- Holds the bolt of a hammer's striking tip inside the end of the arm's tube.
- Tube: 34 mm square inside, 3 mm wall, open at the end; the space further in is free.
- The M10 × 40 bolt enters through the left wall, on its middle line and 15 mm from the open end. It first passes 7 mm of tip and the wall, so 30 mm of it reach inside.
- Tightening must not pull the tube's walls together.
- The bolt is undone in the pits, again and again.
- Load: blows of about 50 J on the tip, and the outward pull of tip and 0.5 kg flail as the arm swings.
- One a year.

A nut on the far side would squeeze the hollow tube flat. Here the thread sits inside instead, in a block that the bolt draws against the left wall, so only that wall is clamped between tip and plug.

The block is 33.6 mm square, 0.4 mm less than the tube's inside, and slides in by hand. It is 30 mm long with the thread in its middle, which brings its end flush with the tube's. It also backs the walls where the blows arrive.

With the M10 bolt alone, nothing holds the block once the bolt is out: with the arm standing tip up, it slides as much as 465 mm down the tube, and the tip cannot go back on until it is shaken out. So the side that faces away from the blow has an M4 thread, 8 mm deep and 7 mm from the open end. An M4 × 10 button-head screw through that wall of the tube, with thread lock, stays in when the bolt is undone and keeps the block in place.

The tube's designer is asked for the screw's hole: 4.5 mm, on the middle line of that wall, 7 mm from the open end. The block lies against the left wall, so its M4 thread is 17 mm from there, 0.2 mm off the block's own middle, to meet the hole. The M10 bolt has 0.5 mm of play each way in the tube, and the small screw only 0.25 mm. The small screw is therefore started while the bolt is loose, and tightened after it, lightly, so that it doesn't pull its wall in.

7075-T6, milled from bar, suits a thread that is used often. All 30 mm of bolt engage, three times its diameter.

Chamfers of 1 mm keep the long edges out of the tube's corners, and 2 mm ones at the inner end lead the block in.

CAD program (build123d, mm):

```python
"""Tip plug."""

from build123d import *

TUBE = 40
TUBE_TO = 630
TUBE_WALL = 3
STUB = TUBE - 2 * TUBE_WALL - 0.4
STUB_CHAMFER = 1
TIP_AT = 615
TIP_PLUG_L = 2 * (TUBE_TO - TIP_AT)
KEEPER_END = 7  # from the open end to the M4 screw that keeps the plug in the tube
KEEPER_TAP, TAP_RUNOUT = 8, 3  # its thread's depth, and the drill's run past it
UP = (Align.CENTER, Align.CENTER, Align.MIN)

with BuildPart() as plug:
    Box(TIP_PLUG_L, STUB, STUB, align=UP)
    chamfer(plug.edges().filter_by(Axis.Z).group_by(Axis.X)[0], 2 * STUB_CHAMFER)
    chamfer(plug.edges().group_by(Axis.Z)[0] + plug.edges().group_by(Axis.Z)[-1], STUB_CHAMFER)
    Cylinder(5, STUB, align=UP, mode=Mode.SUBTRACT)
    with Locations(Plane((TIP_PLUG_L / 2 - KEEPER_END, -STUB / 2, TUBE / 2 - TUBE_WALL), z_dir=(0, 1, 0))):  # on the tube's middle line, away from the blow
        Cylinder(2, KEEPER_TAP, align=UP, mode=Mode.SUBTRACT)
        Cylinder(1.65, KEEPER_TAP + TAP_RUNOUT, align=UP, mode=Mode.SUBTRACT)

result = plug.part
```
